The landing gear of a drone hangs from a rectangular welded cradle, and this is the cross bar at its front and at its rear, 10,000 a year in all. It meets two side bars, 30 mm square outside, whose centre lines lie 118 mm to either side of its middle and whose ends are cut at 45°; leg sockets of 35 mm tube are welded under both corners, two 10 mm hoses pass 24.5 mm inside its centre line and a 6 mm lead 27 mm outside it. In a hard landing the splayed legs bend it with about 80 N m at each end, and fertiliser and mud splash it.

A closed section suits a bar that is bent by the legs and welded at its corners. Square tube in 6061-T6 also gives the leg sockets a flat underside to sit on. The bar is sawn with a 45° mitre at each end, 266 mm long outside and 206 mm inside, so the corners close flush with the side bars and no tube end stays open to water.

At 30 mm square it leaves 4.5 mm to the hoses. The wall is 2 mm, which gives a section modulus of 1,961 mm³, so 80 N m makes 41 MPa. Welding softens this alloy to a yield of roughly 110 MPa near the seams, and the margin is kept for that.

The cradle is powder coated after welding, which covers the seams too.

The model, in FreeCAD:

```python
"""Cradle end."""

import FreeCAD as App
import Part
from FreeCAD import Vector

CRADLE_Y = 118
CRADLE_BOX = 30
CRADLE_WALL = 2

half = CRADLE_Y

b = CRADLE_BOX / 2
points = [(-half + b, -b), (half - b, -b), (half + b, b), (-half - b, b)]
profile = Part.makePolygon([Vector(x, y, -b) for x, y in points + points[:1]])
bar = Part.Face(profile).extrude(Vector(0, 0, CRADLE_BOX))

inner = CRADLE_BOX - 2 * CRADLE_WALL
bore = Part.makeBox(2 * (half + b), inner, inner, Vector(-half - b, -inner / 2, -inner / 2))

result = bar.cut(bore)
Part.show(result)
```
